We need the upright shaft that carries drive from a small robot's gearbox down to its swivelling wheel unit. Heights are in mm above the floor.

From the bottom up it meets:
- a bevel gear, pressed on, bore 2.95, from 16.2 to 19.45, which must not slide down;
- the swivelling unit, which turns on the shaft, bore 3.17, from 19.6 to 26.1;
- a fixed bearing, bore 3.12, from 26.5 to 29.4;
- a spur gear, pressed on from above, bore 1.95, from 29.7 to 36.1, which must stop at 29.7;
- a fixed top bearing, bore 2.12, from 36.6 to 39.6.

A 4 mm axle crosses underneath, centred at 12. The shaft goes in from below with the bevel gear already on it. Torque is 11 mN m in use and 40 at a stall, always one way. The bevel gear is acetal, the spur gear nylon (PA6). Bearings are greased plastic. Yearly need: 200,000.

Two diameters, a head and two rolled knurls do every job here, and that is a cold-heading part: C10C wire, formed without cutting, which suits 200,000 a year.

The lower 13.5 mm is 3 thick. It holds the bevel gear by a knurl and runs in the two larger bores. The upper 9.5 mm is 2 thick, for the spur gear and the top bearing. The shoulder between them lies at 29.7, so the spur gear stops there by itself.

A head 4.6 across and 0.9 high sits under the bevel gear. It stops the gear and gives an anvil something to push on when the spur gear is pressed down. Its underside is at 15.3, 1.3 above the crossing axle.

The thin end is strong enough, even in the grooves of its knurl, where 1.9 is left: at stall, 16 x 40 / (π x 1.9³) = 30 MPa. The thin end has a 0.3 chamfer to find its bores. Overall length is 23.9.

Smooth gear seats wouldn't surely hold a stall. Once the nylon has relaxed it grips a smooth thin end with about 6 MPa, and with grease on it (friction 0.1) that holds 0.1 x 6 x π x 2² x 6 / 2 = 23 mN m of the 40; the bevel gear's seat is short too. So both seats have straight rolled knurls: 3.1 across from 16.4 to 19.2, and 2.1 across from 29.9 to 35.9, clear of all bearings. The upper one passes the two larger bores freely as the shaft goes in.

The knurls' ridges, 36 below and 24 above, reach 0.075 into the gears' bores. A stall presses them on the acetal with 40 / (36 x 0.075 x 2.8 x 1.5) = 3.5 MPa and on the nylon with 40 / (24 x 0.075 x 6 x 1) = 3.7 MPa, which is little for either.

The model, in CadQuery:

```python
"""Output shaft, drawn upside down: z = 0 is the thin tip, 39.2 above the floor, and z runs down to the head."""

import cadquery as cq

WHEEL_D = 24
AXLE_Z = WHEEL_D / 2
SHAFT_D = 3
PIN_D = 2
BEVEL_TOE = 4.2
GEAR_Z = 29.8
OUTPUT_SHAFT_Z = (AXLE_Z + BEVEL_TOE, 39.2)
KNURL = 0.05  # height of the ridges, and depth of the grooves
KNURLS = (SHAFT_D, 16.4, 19.2), (PIN_D, 29.9, 35.9)  # in the bevel gear and the spur gear: shaft's diameter, heights above the floor
HEAD_D, HEAD_H = 4.6, 0.9
c = 0.3


def knurl(shaft, d, z0, z1):
    """Straight ridges of 90 degrees, rolled up out of a shaft d across, with grooves between them."""
    count = round(12 * d)

    def bars(r, start):
        return (
            cq.Workplane("XY", origin=(0, 0, z0))
            .polarArray(r, start, 360, count)
            .polygon(4, 4 * KNURL)
            .extrude(z1 - z0)
        )

    ridges = bars(d / 2 - KNURL, 0)
    grooves = bars(d / 2 + KNURL, 180 / count)
    return shaft.union(ridges).cut(grooves)


pin_end = OUTPUT_SHAFT_Z[1] - (GEAR_Z - 0.1)
shaft_end = OUTPUT_SHAFT_Z[1] - OUTPUT_SHAFT_Z[0]

output_shaft = (
    cq.Workplane("XY")
    .circle(PIN_D / 2)
    .extrude(pin_end)
    .faces("<Z")
    .edges()
    .chamfer(c)
    .faces(">Z")
    .workplane()
    .circle(SHAFT_D / 2)
    .extrude(shaft_end - pin_end)
    .faces(">Z")
    .workplane()
    .circle(HEAD_D / 2)
    .extrude(HEAD_H)
    .faces(">Z")
    .edges()
    .chamfer(c)
)
for d, low, high in KNURLS:
    output_shaft = knurl(output_shaft, d, OUTPUT_SHAFT_Z[1] - high, OUTPUT_SHAFT_Z[1] - low)

result = output_shaft
```
